- Gathers the light of a 40 W LED into a forward beam, and carries the lamp's front glass.
- Datum: the seat, an insulating ring on the LED's board; heights are measured forward.
- LED: bright face 30.6 mm across, standing 0.5 mm above the seat.
- LED seal: a silicone ring round the face, 37.5 mm outside and 31.5 mm inside, standing 0.2 mm above the seat until the reflector presses it flush.
- Seat screws: four M2.5 from behind, at ±16.5 mm both ways.
- Solder wells: two, a quarter turn apart on the main axes, 6.4 mm wide and 3 mm high, starting 21.3 mm from the centre. Metal must not touch them.
- Glass: 63 × 2 mm, between two sponge rings of 64 mm outside and 59 mm inside, each squeezed to 0.7 mm.
- A flat rim, 67 mm across, closes the front with four M2.5 screws at ±26 mm both ways.
- Hot, outdoors, on a vibrating vehicle. 240 a year.

This is a round optical part with a few square features, so the lathe makes the form and the mill adds the rest. Aluminium 6061-T6 takes a polish, stands the heat and holds threads.

The throat is 31 mm, just clear of the LED's face. From there the cone opens at 45° to 57 mm. From 6 mm above the seat up to the flange its wall is 2 mm measured across the axis, or 1.4 mm square to the face; below that it is thicker.

The glass and two squeezed rings need 2 + 2 × 0.7 = 3.4 mm, which is the depth of the 64.5 mm seat in the mouth. The rim can therefore close metal to metal without loading the glass hard. Four lugs on the 5 mm flange take its screws.

The foot is 3 mm thick and tapped M2.5. Flats 42 mm apart, cut 3.5 mm high, clear the solder wells by 0.3 mm at the side and 0.5 mm above.

CAD program (CadQuery, mm):

```python
"""Reflector."""

import math
import cadquery as cq

LED_D = 54
LED_PROUD = 1.5  # from the LED's board, 1 mm behind the seat; also the height of the straight throat above the seat
LED_HOLES = [(i * 16.5, j * 16.5) for i in (-1, 1) for j in (-1, 1)]
THROAT_R, MOUTH_R, CONE_WALL, REFLECTOR_H, REFLECTOR_FLANGE, REFLECTOR_FOOT, FOOT_T, FLATS_H, THROAT_H = 15.5, 28.5, 2, 18, 5, 42, 3, 3.5, 6
GLASS_T = 2
GLASS_SEAT = 64.5
GLASS_GASKET_SET = 0.7
MOUTH_Z = REFLECTOR_H - GLASS_T - 2 * GLASS_GASKET_SET
RIM_D = 67
LUG_D = 10
LUGS = [(i * 26, j * 26) for i in (-1, 1) for j in (-1, 1)]


def lugged_disc(z, height):
    """The outline that the reflector's mouth and the rim share."""
    plane = cq.Workplane("XY", origin=(0, 0, z))
    disc = plane.circle(RIM_D / 2).extrude(height)
    lugs = plane.pushPoints(LUGS).circle(LUG_D / 2).extrude(height)

    def in_corner(edge):
        c = edge.Center()
        return abs(math.hypot(c.x, c.y) - RIM_D / 2) < 0.01 and min(abs(c.x), abs(c.y)) > 1

    return disc.union(lugs).edges("|Z").filter(in_corner).fillet(3.2)


def cone_radius(z):
    """The reflecting face at z above the underside of the reflector's foot."""
    return THROAT_R + (MOUTH_R - THROAT_R) * (z - LED_PROUD) / (MOUTH_Z - LED_PROUD)


neck = REFLECTOR_H - REFLECTOR_FLANGE
throat_outer = cone_radius(THROAT_H) + CONE_WALL

body = (
    cq.Workplane("XZ")
    .polyline([
        (0, 0),
        (LED_D / 2, 0),
        (LED_D / 2, FOOT_T),
        (throat_outer, FOOT_T),
        (throat_outer, THROAT_H),
        (cone_radius(neck) + CONE_WALL, neck),
        (0, neck),
    ])
    .close()
    .revolve(360, (0, 0, 0), (0, 1, 0))
)

# flats clear the solder wells
flats = cq.Workplane("XY").circle(RIM_D / 2).rect(REFLECTOR_FOOT, REFLECTOR_FOOT).extrude(FLATS_H)

bore = (
    cq.Workplane("XZ")
    .polyline([
        (0, 0),
        (THROAT_R, 0),
        (THROAT_R, LED_PROUD),
        (MOUTH_R, MOUTH_Z),
        (GLASS_SEAT / 2, MOUTH_Z),
        (GLASS_SEAT / 2, REFLECTOR_H),
        (0, REFLECTOR_H),
    ])
    .close()
    .revolve(360, (0, 0, 0), (0, 1, 0))
)

led_holes = cq.Workplane("XY").pushPoints(LED_HOLES).circle(2.5 / 2).extrude(FOOT_T)  # M2.5
lug_holes = cq.Workplane("XY", origin=(0, 0, neck)).pushPoints(LUGS).circle(2.5 / 2).extrude(REFLECTOR_FLANGE)  # M2.5

result = (
    body.cut(flats)
    .union(lugged_disc(neck, REFLECTOR_FLANGE))
    .cut(bore)
    .cut(led_holes)
    .cut(lug_holes)
)
```
